Design the thumb lever that zeroes the turn counter on a bench coil winder. The thumb comes from behind and above, and pushes forward and down at 45°. The lever swings 33°; a spring returns it.

It sits on the end of an 8 mm shaft, against a shoulder that is the datum. Beyond the shoulder are two flats, 5.2 mm apart and 1.3 mm long, facing front and back at rest. Then comes an M5 thread with a 10 mm washer and a lock nut.

Zeroing may take 0.38 N m with dry drums, an estimate still to be tested. The thumb should need no more than 15 N, but the lever must survive 60 N.

The frame is 5.5 mm inboard of the datum, and a bobbin flange can stand 20.6 mm outboard. A 40 mm gear beside the lever has its axis 46 mm behind the shaft and 25 mm above.

Damp indoor air, bare thumbs, 5,000 a year.

At 15 N, a torque of 0.38 N m needs an arm of at least 25.3 mm. I put the middle of the pad at 29.5 mm, which brings the push down to 13 N.

The lever is one stamping in 1.5 mm S355 sheet. That thickness stands 0.2 mm proud of the shaft's flats, so the nut clamps it against the shoulder. The hole's flats are 5.3 mm apart and set at 45° to the pad, so the pad squarely faces the thumb at rest.

The pad is bent outboard, away from the frame. It is 19 mm wide and ends 17.5 mm from the datum, which leaves about 3 mm to a bobbin flange. The end nearer the shaft curls up by 9°.

One weak place is the 10 mm wide neck at the bend. A push of 60 N at mid-pad acts 10.25 mm from the sheet's middle: 615 N mm on 3.75 mm³ is 164 MPa. At the pad's outer edge it is 268 MPa, still under the 355 MPa yield; mild sheet would have little or no margin there.

Nickel plating resists damp and handling.

The model, in CadQuery:

```python
"""Reset lever."""

from math import cos, radians, sin, tan
import cadquery as cq


def polar(r, angle, at=(0, 0)):
    return at[0] + r * cos(radians(angle)), at[1] + r * sin(radians(angle))


PLATE_T = 1.5
RESET_D = 8
RESET_HOLE = 8.1
RESET_FLAT = 2.6
LEVER_AT = 45
PAD, PAD_W, PAD_L, PAD_CURL = (-29.5, 16), 19, 17.5, 9  # the thumb pad is curled one way, not dished


def outline(*corners):
    """A polygon; a corner (x, y, r) is rounded."""
    points = [c[:2] for c in corners]
    sketch = cq.Sketch().polygon(points + points[:1])
    for x, y, r in (c for c in corners if len(c) == 3):
        sketch = sketch.vertices(cq.selectors.NearestToPointSelector((x, y, 0))).fillet(r).reset()
    return sketch


t, (u, v) = PLATE_T, PAD
heel, toe, under, neck, low, high = u - 7.5, u + 2.5, v - 4, 2.2 * t, u - PAD_W / 2, u + PAD_W / 2

# the curled sheet, then its outline as seen from the front
miter = t / 2 * tan(radians(PAD_CURL / 2))
outer, inner = (u + 5 + miter, v - t / 2), (u + 5 - miter, v + t / 2)
curl = outline(
    (u - PAD_W, v - t / 2),
    (*outer, 20 + t),
    polar(PAD_W, PAD_CURL, outer),
    polar(PAD_W, PAD_CURL, inner),
    (*inner, 20),
    (u - PAD_W, v + t / 2),
)
pad_face = outline((heel, neck), (toe, neck), (high, 5.5, 6), (high, PAD_L, 7), (low, PAD_L, 7), (low, 6.5, 8))
pad = (
    cq.Workplane("XY").placeSketch(curl).extrude(2 * PAD_L)
    .intersect(cq.Workplane("XZ").placeSketch(pad_face).extrude(-2 * v))
)

# the bend between the plate and the pad
bend = outline(
    (under, 0),
    (v + t / 2, 0, 2 * t),
    (v + t / 2, neck),
    (v - t / 2, neck),
    (v - t / 2, t, t),
    (under, t),
)
foot = cq.Workplane("YZ", origin=(heel, 0, 0)).placeSketch(bend).extrude(toe - heel)

arm = outline((7.5, -9.5, 7), (7.5, 7, 7), (toe, under - 1, 1), (toe, under + 1), (heel, under + 1), (heel, 5, 2))
plate = cq.Workplane("XY").placeSketch(arm).extrude(t)

reset_hole = (
    cq.Workplane("XY").circle(RESET_HOLE / 2).extrude(t)
    .intersect(cq.Workplane("XY").rect(2 * RESET_FLAT + RESET_HOLE - RESET_D, 2 * RESET_D).extrude(t))
    .rotate((0, 0, 0), (0, 0, 1), -LEVER_AT)
)

result = pad.union(foot).union(plate).cut(reset_hole)
```
